Middle shaft of a two-stage gearbox: a worm wheel drives it, and it drives the output gear 4.08 times slower.

- Datum: the worm wheel's middle plane, positive toward the cover; mm.
- Worm wheel: bronze, bore 17 H7, hub from -7 to 9, with a 5 × 5 × 14 key.
- Output gear: 53 teeth, module 1.75, profile shift 0.29, teeth from 10 to 21.5, axis 59.0 away.
- Bearings: 12 bore, -18.5 to -10.5; 15 bore, 22.5 to 33.5. Their outer rings are shimmed in the housing.
- Torque 15 N m, peak 34, both directions, at 130 rpm.
- Peak load on the 12 mm bearing: 1.9 kN.
- Runs in grease for life. 5,000 a year.

A ratio of 4.08 to 53 teeth means a 13-tooth pinion. So few teeth would be undercut, so I shift the profile by 0.5 module, which also helps fill the 59 mm centre distance. The tooth roots are then 20.1 mm across. A separate pinion on a 17 mm seat would have 1.6 mm of wall there, less at a keyway, so pinion and shaft are one piece.

The shaft is turned from 16MnCr5, hobbed, case-hardened, and ground at the seats. Beside the pinion it is 20 mm on one side and 17 on the other, both below the roots, so the hob runs through freely.

The wheel goes on from the small end, up to the pinion's face, and a circlip holds it. Its seat is 17.04 mm: the press fit shares the peak torque with the short key. Bending there is at most 1.9 kN × 22.5 mm = 43 N m. On 14 mm, the depth left under the keyseat, that is 160 MPa.

CAD program (FreeCAD, mm):

```python
"""Layshaft. Carries the worm wheel; its pinion is cut on it"""

import math
import FreeCAD as App
import Part
from FreeCAD import Vector

LEAD_IN, SMALL_LEAD_IN = 0.5, 0.3
CENTRE_DEPTH = 2.5  # 60 degree centre holes for grinding
DRAFT = 1
PRESS = 0.01
HEAVY_PRESS = 0.04  # on the diameter of the worm wheel's seat
PRESSURE_ANGLE = 20
SPUR_MODULE = 1.75
PINION_TEETH = 13
SPUR_BACKLASH = 0.08
PINION_SHIFT = 0.5
LAY_BEARING, LAY_BEARING_Z = (12, 28, 8), -18.5  # 6001: 1.9 kN at the peak torque, static rating 2.36
PINION_BEARING, PINION_BEARING_Z = (15, 35, 11), 22.5  # 6202: 2.8 kN at the peak torque, static rating 3.75
CIRCLIPS = {15: (14.3, 1, 19), 17: (16.2, 1, 21)}  # DIN 471, by shaft: groove, thickness, outside
CLIP_GROOVE_W = 1.1


def polar(r, angle, z=0):
    return Vector(r * math.cos(math.radians(angle)), r * math.sin(math.radians(angle)), z)


PINION_FROM = 9
PINION_TO = 21.5
WHEEL_BORE = 17
WHEEL_BACK = -7
LAY_STEPS = [
    (LAY_BEARING[0] + PRESS, LAY_BEARING_Z, LAY_BEARING_Z + LAY_BEARING[2]),
    (WHEEL_BORE + HEAVY_PRESS, LAY_BEARING_Z + LAY_BEARING[2], PINION_FROM),
    (SPUR_MODULE * (PINION_TEETH + 2 + 2 * PINION_SHIFT), PINION_FROM, PINION_TO),
    (PINION_BEARING[0] + 5, PINION_TO, PINION_BEARING_Z),
    (PINION_BEARING[0] + PRESS, PINION_BEARING_Z, PINION_BEARING_Z + PINION_BEARING[2]),
]
LAY_GROOVE = (CIRCLIPS[17][0], WHEEL_BACK - CLIP_GROOVE_W, CLIP_GROOVE_W)
WHEEL_KEY = (5, 5, 14, 3, (WHEEL_BACK + PINION_FROM) / 2)


def lean(height, angle=DRAFT):
    return abs(height) * math.tan(math.radians(angle))


def turned(corners):
    """Revolves a profile of (radius, height) about the Z axis."""
    points = [polar(r, 200, z) for r, z in corners]
    profile = Part.Face(Part.makePolygon(points + points[:1]))
    return profile.revolve(Vector(0, 0, 0), Vector(0, 0, 1), 360)


def sleeve(bore, d, z0, z1):
    return turned([(bore / 2, z0), (d / 2, z0), (d / 2, z1), (bore / 2, z1)])


def lead_in(d, neighbour):
    """A low shoulder takes a smaller chamfer, so that a face is left to stop on; a step between two fits is all chamfer."""
    return LEAD_IN if d - neighbour > 5.5 else min(SMALL_LEAD_IN, (d - neighbour) / 2)


def step_corners(steps):
    """The (radius, height) outline of a stepped shaft, with a lead-in on every outside corner."""
    corners, sizes = [], [0, *(step[0] for step in steps), 0]
    for (d, z0, z1), before, after in zip(steps, sizes, sizes[2:]):
        first, last = lead_in(d, before), lead_in(d, after)
        corners += [(d / 2 - first, z0), (d / 2, z0 + first)] if d > before else [(d / 2, z0)]
        corners += [(d / 2, z1 - last), (d / 2 - last, z1)] if d > after else [(d / 2, z1)]
    return [corner for corner, last in zip(corners, [(0, 0), *corners]) if math.dist(corner, last) > 0.001]


def stepped(steps, grooves=()):
    """A turned shaft with its centre holes; grooves are (diameter, from, width)."""
    z0, z1 = steps[0][1], steps[-1][2]
    mouth, depth = lean(CENTRE_DEPTH, 30), CENTRE_DEPTH
    body = turned([*step_corners(steps), (mouth, z1), (0, z1 - depth), (0, z0 + depth), (mouth, z0)])
    for d, z, width in grooves:
        body = body.cut(sleeve(d, d + 3, z, z + width))
    return body


def keyseat(key, shaft_d):
    width, height, length, depth, middle = key
    x, r = shaft_d / 2 - depth, width / 2
    low, high = middle - length / 2 + r, middle + length / 2 - r
    edges = [
        Part.LineSegment(Vector(x, r, low), Vector(x, r, high)),
        Part.Arc(Vector(x, r, high), Vector(x, 0, high + r), Vector(x, -r, high)),
        Part.LineSegment(Vector(x, -r, high), Vector(x, -r, low)),
        Part.Arc(Vector(x, -r, low), Vector(x, 0, low - r), Vector(x, r, low)),
    ]
    return Part.Face(Part.Wire([edge.toShape() for edge in edges]))


def tooth_gaps(teeth, shift, z):
    """The gaps of an involute spur gear at height z; a tooth stands on +X."""
    pitch_r, pressure = SPUR_MODULE * teeth / 2, math.radians(PRESSURE_ANGLE)
    base_r, root_r, over_r = pitch_r * math.cos(pressure), pitch_r + (shift - 1.25) * SPUR_MODULE, pitch_r + (shift + 1.2) * SPUR_MODULE
    width = math.pi * SPUR_MODULE / 2 + SPUR_BACKLASH - 2 * shift * SPUR_MODULE * math.tan(pressure)

    def half_gap(r):
        roll = math.acos(min(base_r / r, 1))
        return math.degrees(width / 2 / pitch_r + math.tan(roll) - roll - math.tan(pressure) + pressure)

    start_r = max(base_r, root_r)
    radii = [start_r + (over_r - start_r) * (k / 5) ** 1.5 for k in range(6)]
    left, right = ([polar(r, side * half_gap(r), z) for r in radii] for side in (1, -1))
    roots = [polar(root_r, side * half_gap(start_r), z) for side in (1, -1)] if base_r > root_r else []
    right_flank, left_flank = Part.BSplineCurve(), Part.BSplineCurve()
    right_flank.interpolate(right)
    left_flank.interpolate(left[::-1])
    edges = [
        right_flank.toShape(),
        Part.Arc(right[-1], Vector(over_r, 0, z), left[-1]).toShape(),
        left_flank.toShape(),
        *Part.makePolygon([left[0], *roots, right[0]]).Edges,
    ]
    gap = Part.Face(Part.Wire(edges))
    return [gap.rotated(Vector(0, 0, 0), Vector(0, 0, 1), (k + 0.5) * 360 / teeth) for k in range(teeth)]


shaft = stepped(LAY_STEPS, grooves=[LAY_GROOVE])
shaft = shaft.cut(keyseat(WHEEL_KEY, WHEEL_BORE).extrude(Vector(WHEEL_KEY[1], 0, 0)))
for gap in tooth_gaps(PINION_TEETH, PINION_SHIFT, PINION_FROM):
    shaft = shaft.cut(gap.extrude(Vector(0, 0, PINION_TO - PINION_FROM)))

result = shaft.removeSplitter()
Part.show(result)
```
